- Job: hold the main bearing of a robot's hip or knee drive in its housing, and carry the oil seal in front of it.
- Datum: the drive's output face; depths run inward along the axis.
- Bearing: the outer ring is 80 mm outside and about 65 mm inside. Its front face is 6 mm deep. Only this outer ring may be touched.
- Seal: 68 mm outside, 4 mm wide, running on a 60 mm flange that turns.
- Housing: aluminium 7075, with a nose 87 mm outside. Its inside ahead of the bearing is free for your fastening.
- The limb's plate turns across the output face, so nothing may stand out past it.
- Load: the limb tilts the bearing with up to 150 N m. Grease and oil inside, shocks from walking.
- It must come off again for service.
- 1,600 a year.

The ring has to press on the bearing all round, within 6 mm of depth. A ring of small screws would need room for heads and threads in a nose that has only 3.5 mm of wall outside the bearing. So the ring itself is the screw: an 82 × 1 mm outside thread, which leaves 2.5 mm of housing around it.

It is turned from 7075, like the housing, so both expand alike. The tilting load is about 150 N m / 65 mm = 2.3 kN, small for several turns of so large a thread. But nothing in the ring's shape locks it, and shocks from walking could work it loose. So it goes in with medium threadlocker on the front turn of the degreased thread only; a full coat on so large a thread could overload the spanner's pins at service. Each refit needs a clean thread and fresh threadlocker.

The bore is 68 mm and seats the seal directly, so one piece does both jobs. For its press fit the seal is up to about 0.35 mm larger than the bore, and a sharp front edge could shave it on the way in. So that edge has a lead-in 0.5 mm deep at 20° to the axis, which opens the mouth to 68.36 mm; the 5 mm behind it still holds the 4 mm seal. The bore clears the inner bearing ring and the turning flange. The ring is 5.5 mm thick: it bears on the outer race and ends 0.5 mm behind the output face. Two 2.5 mm holes, opposite each other on a 74.5 mm circle, take a pin spanner for fitting and removal.

The part in build123d (millimetres):

```python
"""Large drive lock ring."""

import math
from types import SimpleNamespace
from build123d import *

def outline(*corners):
    """A face through corners (u, v); a third number rounds that corner."""
    spots, edges = [Vector(c[0], c[1]) for c in corners], []
    if sum(a.cross(b).Z for a, b in zip(spots, spots[1:] + spots[:1])) < 0:
        return outline(*corners[::-1])
    turns = []
    for k, (p, c) in enumerate(zip(spots, corners)):
        a, b = (spots[k - 1] - p).normalized(), (spots[(k + 1) % len(spots)] - p).normalized()
        half, r = math.acos(max(a.dot(b), -1)) / 2, sum(c[2:])
        turns.append([p + a * (r / math.tan(half)), p + (a + b).normalized() * (r / math.sin(half) - r), p + b * (r / math.tan(half))] if r else [p])
    for here, there in zip(turns, turns[1:] + turns[:1]):
        edges += [Edge.make_three_point_arc(*here)] if len(here) > 1 else []
        edges += [Edge.make_line(here[-1], there[0])] if (here[-1] - there[0]).length > 1e-6 else []
    return Face(Wire(edges))


def polar(r, angle):
    return r * math.cos(math.radians(angle)), r * math.sin(math.radians(angle))


def top_view(z):
    return Plane.XY.offset(z)


def turned(*corners, mode=Mode.ADD):
    """Revolves the half section (diameter, z) about z."""
    revolve(Plane.XZ * outline(*[(d / 2, *rest) for d, *rest in corners]), Axis.Z, mode=mode)


def bolt_circle(plane, d, count, first=0.0):
    return [Plane(plane.from_local_coords((*polar(d / 2, first + k * 360 / count), 0)), plane.x_dir, plane.z_dir) for k in range(count)]


def sink(planes, *corners):
    tool = Solid.revolve(Plane.XZ * outline((0, corners[0][1]), *[(d / 2, z) for d, z in corners], *[(0, corners[-1][1])] * bool(corners[-1][0])), 360, Axis.Z)
    add([tool.moved(p.location) for p in planes], mode=Mode.SUBTRACT)


def drilled(planes, d, depth):
    sink(planes, (d, 0), (d, -depth))


LARGE = SimpleNamespace(
    name="Large", d=106, nose=87, shoulder=16, rear=75, bolts=(97, 5, 6), tap=14, studs=(38, 6, 6), dowels=(40, 5, 20, 5, 5.05), pilot=20, flange=(60, 6), seal=(68, 4), thread=(82, 1),
    roller=(50, 80, 13, 64.3), gears=34, ring=70, cam=(28, 0.7), lugs=(71, 5), lip=62, ball=(17, 26, 5), ball_at=49, tube=(14, 12, 13), motor=(85, 23, 34, 63, 0.6, 51, 2.2, 18), coils=37,
    spigot=18, stud_end=21, tube_seal=20, magnet=22, board=87, lid_screw=3, port=(20, 5.5), tie=11, tab=False, sockets=(-36.5, 20), ratio=37, rated=75, peak=150, speed=384, plate=9)
NOSE_SET_BACK = 0.5
SEAL_LEAD_IN, SEAL_LEAD_SLOPE = 0.5, math.tan(math.radians(20))  # depth, and slope to the axis
s = LARGE

face, mouth = s.flange[1], s.seal[0] + 2 * SEAL_LEAD_IN * SEAL_LEAD_SLOPE
with BuildPart() as ring:
    # Fitted with medium threadlocker on the front turn of its thread only
    turned((mouth, -NOSE_SET_BACK), (s.thread[0], -NOSE_SET_BACK), (s.thread[0], -face), (s.seal[0], -face), (s.seal[0], -NOSE_SET_BACK - SEAL_LEAD_IN))
    drilled(bolt_circle(top_view(-NOSE_SET_BACK), (s.seal[0] + s.thread[0] - s.thread[1]) / 2, 2), s.lugs[1] / 2, face - NOSE_SET_BACK)  # for a pin spanner

result = ring.part
```
